A live copper comb needs an insulating sleeve that leaves only its pins bare and stands on the breaker housings. Measured from that foot, the comb's spine is 1.5 mm thick, 205.5 mm long and runs from 4.8 to 15.8 mm up, with twelve 4 mm pins below at 18 mm pitch and, above each pin, a round stud on the rear face, 3 mm across, 0.7 mm high and centred at 11.8 mm; the comb slides in lengthwise, is pushed home through the sleeve with 100 N and must follow it out at 50 N. Caps with end stops 211.5 mm apart close the ends, each with a pocket 4.6 mm wide and 17 mm high, gripping ribs 4.0 mm apart and a peg 2.4 mm wide that enters 4.45 mm under the spine, up to 4.3 mm; users saw the sleeve midway between pins, it reaches about 70 °C, must pass a 960 °C glow wire, and 300,000 are made yearly.

Everything the comb needs runs lengthwise, so a U section open at the foot can be extruded and sawn to 211.5 mm, and it works at any cut length. At 70 °C plain PVC is too soft; I take V0 PC-ABS and leave the glow wire to a test.

The slot is 2.4 mm wide, for copper, stud and 0.2 mm of play, and it fits the peg. Walls of 1 mm bring the outside to 4.4 mm, which enters the caps' pockets and meets their ribs.

For the pull, a ledge 0.8 mm deep on the back leg has its top at 10.1 mm, 0.2 mm under the studs. A guide of the same depth starts at 4.6 mm, above the peg, and steadies the spine's lower edge. Both leave the copper 0.1 mm of play. For the push, a bead under the roof bears on the spine at 15.8 mm and keeps it off the slot's rounded corners.

Eleven shallow marks on the back show where to saw.

The model, in FreeCAD:

```python
"""Profile. Origin: the middle of the slot's mouth."""

import FreeCAD as App
import Part
from FreeCAD import Vector

PINS = 12
PITCH = 18
COPPER_T = 1.5  # hard-rolled strip
SPINE_H = 11  # 16.5 mm2 for 100 A
PIP_D = 3  # a half-sheared pip over each pin catches on the profile's ledge
PIP_H = 0.7
PIP_DROP = 4  # from the spine's top edge
PROFILE_L = 211.5  # its ends lie in the caps
PROFILE_H = 17
PROFILE_R = 1
WALL = 1
SLOT_R = 0.2
SLOT_PLAY = 0.2  # behind the pips and under them
BEAD_H = 0.2  # a bead under the roof bears on the spine, clear of the slot's corners
GUIDE_PLAY = 0.1  # of the spine between the front leg and the back leg's ledge and guide
MARK_W = 0.3  # cutting marks on the back, midway between the pins
MARK_H = 12
MARK_DEPTH = 0.1
SLOT_W = COPPER_T + PIP_H + SLOT_PLAY
SLOT_H = PROFILE_H - WALL
PROFILE_T = SLOT_W + 2 * WALL
SPINE_TOP = SLOT_H - BEAD_H
LEDGE_W = SLOT_W - COPPER_T - GUIDE_PLAY
LEDGE_Z = SPINE_TOP - PIP_DROP - PIP_D / 2 - SLOT_PLAY
GUIDE_Z = SPINE_TOP - SPINE_H - SLOT_PLAY
COMB_Y = -LEDGE_W / 2  # the ledge sets the copper a little to the front

section = [
    (-PROFILE_T / 2, 0),
    (-PROFILE_T / 2, PROFILE_H),
    (PROFILE_T / 2, PROFILE_H),
    (PROFILE_T / 2, 0),
    (SLOT_W / 2, 0),
    # The square ledge under the pips, and the guide at the spine's lower edge
    (SLOT_W / 2, GUIDE_Z),
    (SLOT_W / 2 - LEDGE_W, GUIDE_Z),
    (SLOT_W / 2 - LEDGE_W, GUIDE_Z + WALL),
    (SLOT_W / 2, GUIDE_Z + WALL),
    (SLOT_W / 2, LEDGE_Z - WALL),
    (SLOT_W / 2 - LEDGE_W, LEDGE_Z - WALL),
    (SLOT_W / 2 - LEDGE_W, LEDGE_Z),
    (SLOT_W / 2, LEDGE_Z),
    (SLOT_W / 2, SLOT_H),
    (-SLOT_W / 2, SLOT_H),
    (-SLOT_W / 2, 0),
]
points = [Vector(-PROFILE_L / 2, y, z) for y, z in section]
profile = Part.Face(Part.makePolygon(points + points[:1])).extrude(Vector(PROFILE_L, 0, 0))

long_edges = [e for e in profile.Edges if e.BoundBox.XLength > PROFILE_L / 2]
profile = profile.makeFillet(
    SLOT_R, [e for e in long_edges if e.CenterOfMass.z < PROFILE_H - 0.01]
)
long_edges = [e for e in profile.Edges if e.BoundBox.XLength > PROFILE_L / 2]
profile = profile.makeFillet(
    PROFILE_R, [e for e in long_edges if e.CenterOfMass.z > PROFILE_H - 0.01]
)

# Bead
bead = Part.makeCylinder(
    WALL / 2,
    PROFILE_L,
    Vector(-PROFILE_L / 2, COMB_Y, SPINE_TOP + WALL / 2),
    Vector(1, 0, 0),
)
profile = profile.fuse(bead).removeSplitter()

# Cutting marks
marks = [
    Part.makeBox(
        MARK_W,
        MARK_DEPTH + 1,
        MARK_H,
        Vector(
            (i - (PINS - 2) / 2) * PITCH - MARK_W / 2,
            PROFILE_T / 2 - MARK_DEPTH,
            (PROFILE_H - MARK_H) / 2,
        ),
    )
    for i in range(PINS - 1)
]
profile = profile.cut(Part.makeCompound(marks))

result = profile
Part.show(result)
```
